By this handle a cook tips back the motor head of a mixer, and it must bear a pull of 100 N at its middle, stay cool above a warm motor and insulate the hand. Measured from the motor's axis, with x to the rear, it stands in front on a level seat 43 mm up, where an M4 screw enters from above at x = -5.5; at the rear it bears on an upright face at x = 130.5, through which a second M4 screw comes from inside the head, 14.5 mm up. The barrel between them has a radius of 41.8 mm, fingers must pass over it, and 60,000 mixers are built a year.

Heat and insulation point to phenolic, compression moulded in one arch. The mould parts on the handle's middle plane, with 1 degree of draft to each side and 2 mm edge radii for the palm.

The bar is 16 mm wide and about 23 mm deep at the top, and leaves some 27 mm over the barrel for the fingers. The weakest place is the front leg, about 8.7 mm thick. The front screw takes 43 N of the pull, 20 mm away: 43 × 20 = 0.9 N·m, or about 5 MPa with the edges rounded, little for phenolic.

The front toe is 11 mm thick, with an 8 mm counterbore 2.5 mm deep that sinks the screw's head. The rear screw arrives from inside, where no nut can be reached, so a blind brass M4 insert, 5.5 by 8.5 mm, is moulded into the heel.

The part in CadQuery (millimetres):

```python
"""Handle."""

import cadquery as cq

M4_HOLE = 4.5
HANDLE_W, HANDLE_FOOT_Z, HANDLE_TOE_Z, HANDLE_SCREW_X, HANDLE_SEAT_X, HANDLE_HEEL_Z, HANDLE_SCREW_Z = 16, 43, 54, -5.5, 130.5, 9, 14.5
HANDLE_SINK = 2.5
INSERT_D = 5.5
INSERT_L = 8.5


def outline(corners):
    """A sketch from corners (x, y) or (x, y, radius)."""
    points = [c[:2] for c in corners]
    face = cq.Sketch().polygon(points + points[:1])
    for x, y, radius in (c for c in corners if len(c) > 2):
        face = face.reset().vertices(cq.selectors.NearestToPointSelector((x, y, 0))).fillet(radius)
    return face.reset()


HANDLE_REAR = cq.Plane(origin=(HANDLE_SEAT_X, 0, HANDLE_SCREW_Z), xDir=(0, 1, 0), normal=(1, 0, 0))


def handle_pin():
    """The front screw's counterbored hole."""
    seat = HANDLE_TOE_Z - HANDLE_SINK
    return (
        cq.Workplane("XZ", origin=(HANDLE_SCREW_X, 0, 0))
        .polyline([(0, HANDLE_FOOT_Z), (M4_HOLE / 2, HANDLE_FOOT_Z), (M4_HOLE / 2 + 0.1, seat), (4, seat), (5, 130), (0, 130)])
        .close()
        .revolve(360, (0, 0, 0), (0, 1, 0))
    )


profile = outline([(-13, HANDLE_FOOT_Z), (10, HANDLE_FOOT_Z, 13), (29, 75, 34), (82, 68, 130), (122, 69, 25), (125.5, 33.5), (HANDLE_SEAT_X, 23), (HANDLE_SEAT_X, HANDLE_HEEL_Z),
                   (142, HANDLE_HEEL_Z), (126.5, 80.5, 45), (72, 97, 85), (22, 78.5, 55), (6, HANDLE_TOE_Z, 10), (-13, HANDLE_TOE_Z)])

handle = (
    cq.Workplane("XZ")
    .placeSketch(profile)
    .extrude(HANDLE_W / 2, taper=1)
    .faces("<Y")
    .edges()
    .fillet(2)
    .mirror("XZ", union=True)
    .cut(handle_pin())
    .cut(cq.Workplane(HANDLE_REAR).circle(INSERT_D / 2).extrude(INSERT_L))  # room of the insert
)

result = handle
```
